- The front work surface of a microplate washer. A plate carrier runs across it, and spilled liquid must leave it by a hose.
- Datum: middle of the front edge, on the top face; x right, y back.
- Chassis below: top face 17 mm down, 335 mm wide, starting at y 5. Screws come up through it at x 0 and ±125, y 16 and 160.
- Housing: 345 mm wide. Its front wall stands on the deck at y 172 to 175; below the deck's top face, its sides start at y 181. The drive lies behind that wall.
- Carrier: passes 4 mm above the deck. Its spout drips at y 51, anywhere from x -134 to 23.
- Drain: an M5 hose elbow, 7.5 mm high, under the deck; the hose leaves to the rear at x -137 and climbs to a suction valve, shut at rest, 70 mm above the deck.
- A spill is 30 ml. A hand may lean on the deck with 50 N.
- Buffers daily, then water and 70% ethanol.
- 1,500 a year for five years.

The deck has to catch liquid along the spout's whole path and keep it from the drive behind the wall. At 7,500 pieces a mould pays, and it forms groove, sill, ribs and bosses in one piece of 3 mm ABS.

- **Groove:** 306 x 26 mm, centred at y 45, so the spout is always over it. Its floor falls from 2 mm deep at the ends to 3.5 mm at an outlet in the middle. It holds about 7,800 mm² x 2.75 mm = 21 ml; the drain must take the rest of a 30 ml spill. It can do so only while its valve is open and the suction is on. At rest, 9 ml is left standing on the deck, which is a miss. The groove must become 40 mm wide: about 11,900 mm² x 2.75 mm = 33 ml, which holds the whole spill until the suction is on.
- **Outlet:** its boss ends 8.5 mm below the top. That leaves 8.5 mm above the chassis for the 7.5 mm elbow.
- **Sill:** 2.5 mm high and 335 mm wide, just behind the housing's wall. It stops what runs back through the carrier's opening, and the carrier still clears it by 1.5 mm.
- **Support:** six cored bosses reach down to the chassis. Two ribs, 9 mm deep, stiffen the floor about midway between the screw columns. They are 1.8 mm thick, to limit sink marks on top.

The part in FreeCAD (millimetres):

```python
"""Deck. The origin lies on the bench, 30 mm below the brief's datum."""

import math
import FreeCAD as App
import Part
from FreeCAD import Vector

WIDTH = 345
WALL = 3
FOOT_H, DECK_Z, DECK_D = 10, 30, 181
EDGE_R = 10
SHUT_OFF = 3  # lean of the edges at which a mould's halves shut on each other
INNER_R = WALL / 2  # inside corners between walls
CROWN_Z = 170
GROOVE_L, GROOVE_W, GROOVE_Y, GROOVE_DEEP = 306, 26, 45, 2
GROOVE_FALL, DRAIN, DRAIN_X = 1.5, Vector(0, GROOVE_Y, 21.5), -137  # the groove falls to an outlet in its middle, whose hose leaves the deck at the rear
SILL_Y, SILL = 179.5, (WIDTH - 10, 2, 2.5)  # behind the wall and as wide as the chassis, keeps spills off the drive
DECK_BOSSES = [(x, y) for x in (-125, 0, 125) for y in (16, 160)]
SHEET = 3
FLOOR = FOOT_H + SHEET
BARB_M = 5
UP = Vector(0, 0, 1)


def tan(degrees):
    return math.tan(math.radians(degrees))


def boss(end, d, length):
    """A drafted boss that hangs from above down to end."""
    return Part.makeCone(d / 2, d / 2 + length * tan(0.75), length, end)


def cored(mouth, d, depth):
    """A moulded hole that narrows upward."""
    return Part.makeCone(d / 2, d / 2 - depth * tan(0.6), depth, mouth)


def bore(point, way, d, depth):
    return Part.makeCylinder(d / 2, depth, point, way)


def outline(centres, r, z):
    """A wire around circles of radius r, whose centres run counterclockwise."""
    edges = []
    for a, b, c in zip(centres[-1:] + centres[:-1], centres, centres[1:] + centres[:1]):
        a, b, c = Vector(*a, z), Vector(*b, z), Vector(*c, z)
        u, w = (b - a).normalize(), (c - b).normalize()
        side = Vector(w.y, -w.x, 0) * r
        edges.append(Part.Arc(b + Vector(u.y, -u.x, 0) * r, b + (u - w).normalize() * r, b + side).toShape())
        edges.append(Part.LineSegment(b + side, c + side).toShape())
    return Part.Wire(edges)


def drafted(centres, r, z, height, lean):
    """A rounded block that narrows away from z; a negative height goes down."""
    far = outline(centres, r - abs(height) * tan(lean), z + height)
    return Part.makeLoft([outline(centres, r, z), far], True, True)


def drafted_bar(size, lean, point):
    """A rectangular bar that narrows away from point; a negative height goes down."""
    x, y, z = size
    h = abs(z)
    s = h * tan(lean)
    bar = Part.makeWedge(-x / 2, 0, -y / 2, s - y / 2, s - x / 2, x / 2, h, y / 2, y / 2 - s, x / 2 - s)
    return bar.rotated(Vector(0, 0, 0), Vector(1, 0, 0), math.copysign(90, z)).translated(point)


def prism(points, way):
    return Part.Face(Part.makePolygon(points + points[:1])).extrude(way)


def deck_body(inset=0.0):
    floor = DECK_Z - GROOVE_DEEP - GROOVE_FALL - inset
    x = (GROOVE_L - GROOVE_W) / 2
    groove = drafted([(-x, GROOVE_Y), (x, GROOVE_Y)], GROOVE_W / 2 + inset, DECK_Z, -10, 5)
    profile = [(-GROOVE_L, floor + 2 * GROOVE_FALL), (0, floor), (GROOVE_L, floor + 2 * GROOVE_FALL), (0, CROWN_Z)]
    groove = groove.common(prism([Vector(px, GROOVE_Y - GROOVE_W, pz) for px, pz in profile], Vector(0, 2 * GROOVE_W, 0)))

    # rounded at the front, and cut off square at the rear
    x, rear = WIDTH / 2 - EDGE_R, DECK_D + EDGE_R
    top = DECK_Z - inset
    body = drafted([(-x, EDGE_R), (x, EDGE_R), (x, rear), (-x, rear)], EDGE_R - inset, FOOT_H, top - FOOT_H, 1)
    back = DECK_D - inset
    behind = [
        (back + FOOT_H * tan(1), 0),
        (2 * DECK_D, 0),
        (2 * DECK_D, 2 * DECK_Z),
        (back - (2 * DECK_Z - FOOT_H) * tan(1), 2 * DECK_Z),
    ]
    body = body.cut(prism([Vector(-WIDTH, py, pz) for py, pz in behind], Vector(2 * WIDTH, 0, 0)))
    if inset:
        # the edges of the top and the two upright ones at the rear
        edges = []
        for e in body.Edges:
            c = e.CenterOfMass
            if c.z > top - 0.01 or (c.z > FLOOR and c.y > DECK_D / 2):
                edges.append(e)
        body = body.makeFillet(INNER_R, edges)
    return body.cut(groove)


def deck_openings():
    """In the rear wall, for the chassis and the drain hose."""
    y = DECK_D - 6
    width = WIDTH - 2 * WALL - 2
    chassis = Part.makeBox(width, 100, FLOOR, Vector(-width / 2, y, 0))
    top = 6 - 22 * tan(SHUT_OFF)
    hose = prism([Vector(DRAIN_X + x, y, z) for x, z in ((-6, 0), (6, 0), (top, 22), (-top, 22))], Vector(0, 100, 0))
    return chassis.fuse(hose).removeSplitter()


deck = deck_body()
top_face = max(deck.Faces, key=lambda f: f.CenterOfMass.z)
deck = deck.makeFillet(0.8, [e for e in top_face.OuterWire.Edges if e.CenterOfMass.y < DECK_D - 5])
deck = deck.cut(deck_body(WALL))

sill = drafted_bar(SILL, 2, Vector(0, SILL_Y, DECK_Z))
ribs = [drafted_bar((1.8, 123, -9), 0.75, Vector(x, 117, DECK_Z - WALL)) for x in (-65, 65)]
bosses = [boss(Vector(x, y, FLOOR), 7, DECK_Z - FLOOR - 2) for x, y in DECK_BOSSES]
deck = deck.multiFuse([sill, *ribs, *bosses, boss(DRAIN, 2 * BARB_M, WALL)]).removeSplitter()

for x, y in DECK_BOSSES:
    deck = deck.cut(cored(Vector(x, y, FLOOR), 2.9, DECK_Z - FLOOR - WALL))
deck = deck.cut(deck_openings())
deck = deck.cut(bore(DRAIN, UP, BARB_M, 8))

result = deck.removeSplitter()
Part.show(result)
```
